Two dials on the side of a surveying instrument let the user turn it finely by hand, often in gloves. Each drives a bought rotary encoder.

Heights are from the floor of the round well in which the dial sits:
- Well: 37.4 mm across at its floor, widening outward.
- Encoder shaft: 6 mm, knurled, ending at 10.1 mm, with a flat 1.5 mm from its axis from 2.9 mm up.
- Round the shaft stand a nut, 14 mm across flats and 2.3 high, and a bush, 10 mm across and 2.6 high. The dial must clear both.
- It may stand up to 15 mm high.
- It must stay on without a visible screw, and turn freely when dirt gets into the well.
- Sun, rain, -20 to +50 °C. 6,000 a year.

Gloves want a large rim, so I take nearly all the well offers: 36 mm across, with 0.7 mm of gap for dirt. The dial is 12.5 mm high and sits 0.8 mm off the floor, so its face stands at 13.3. Thirty shallow flutes give grip, and the upper edge is rounded.

It is moulded in ASA, which keeps its surface in sunlight. To avoid sink marks it is a hollow cap, with a rim 2.4 mm thick and a face of about 2, and a 10 mm hub in the middle. The hub starts 3.1 mm above the floor, clear of nut and bush.

Its bore is D-shaped, to match the flat, and 7 mm deep. It narrows from 6.0 to about 5.9 mm, so the draft that the mould needs also tightens the press on the knurled shaft. No screw is needed. All features draw in one direction, and the tool has no slides.

Two spots need thinning. Under a plain face, 3.4 mm of solid plastic would lie over the end of the bore, and a round hub would be 3.5 mm thick beside the bore's flat, right up to the face. Both would sink and show in the middle of the face. So the face has a shallow round dish there, 10 mm across and 1.2 mm deep, which leaves 2 mm over the middle of the bore and 2.4 over its edge. The hub has a flat on its outside, on the same side as the bore's and 3.5 mm from the axis at its lower end, which leaves 2 to 2.1 mm of wall; the dished face next to it is still 1.3 mm thick.

The part in CadQuery (millimetres):

```python
"""Jog dial, face up. z = 0 is its lower edge, 0.8 above the well's floor; DIAL_SEAT (that floor) and DIAL_FACE count from the instrument's middle."""

import math
import cadquery as cq


def tan(degrees):
    return math.tan(math.radians(degrees))


DRAFT = 1
DIAL_D = 36
DIAL_SEAT = 92
DIAL_FACE = 105.5
DIAL_HUB = 2.3
DISH_R, DISH_DEPTH = 11.3, 1.4  # the depth counts from DIAL_FACE, which the sloping face would reach in its middle


def flutes(radius, count, d, z0, z1, draft=2):
    """Grooves for the fingers in a rim that narrows from z0 to z1."""
    groove = cq.Solid.makeCone(d / 2, d / 2 + (z1 - z0) * tan(draft), z1 - z0)
    return (
        cq.Workplane("XY", origin=(0, 0, z0))
        .polarArray(radius, 180 / count, 360, count)
        .eachpoint(lambda loc: groove.moved(loc))
    )


def flatted(radius, flat, z, length, taper):
    """A round pin with a flat at x = flat, upwards from z; it narrows by the taper."""
    shrink = length * tan(taper)
    pin = cq.Solid.makeCone(radius, radius - shrink, length, cq.Vector(0, 0, z))
    side = (
        cq.Workplane("XZ")
        .polyline([(-2 * radius, z), (flat, z), (flat - shrink, z + length), (-2 * radius, z + length)])
        .close()
        .extrude(2 * radius, both=True)
    )
    return cq.Workplane(obj=pin).intersect(side)


r, height = DIAL_D / 2, DIAL_FACE - DIAL_SEAT - 0.8

rim = (r - 0.4, height - 0.8)
corners = [(r - 2.4, 0), (r, 0), rim, (0, height), (0, height - 1.9), (r - 2.8, height - 2.8)]
section = (
    cq.Sketch()
    .polygon(corners + corners[:1])
    .vertices(cq.selectors.NearestToPointSelector((*rim, 0)))
    .fillet(2.2)
    .reset()
)

dial = cq.Workplane("XZ").placeSketch(section).revolve(360, (0, 0, 0), (0, 1, 0))
dial = dial.cut(flutes(r + 0.3, 30, 2, 0, height))
dial = dial.union(flatted(5, 3.5, DIAL_HUB, height - 1.5 - DIAL_HUB, -DRAFT))  # its flat keeps the wall beside the bore's flat at 2
dial = dial.cut(flatted(3, 1.54, DIAL_HUB, 7, 0.52))  # for the encoder's knurled 6 mm shaft with a flat
# the dish leaves 2 over the bore, against sink marks
dial = dial.cut(cq.Workplane("XY", origin=(0, 0, height - DISH_DEPTH + DISH_R)).sphere(DISH_R))

result = dial
```
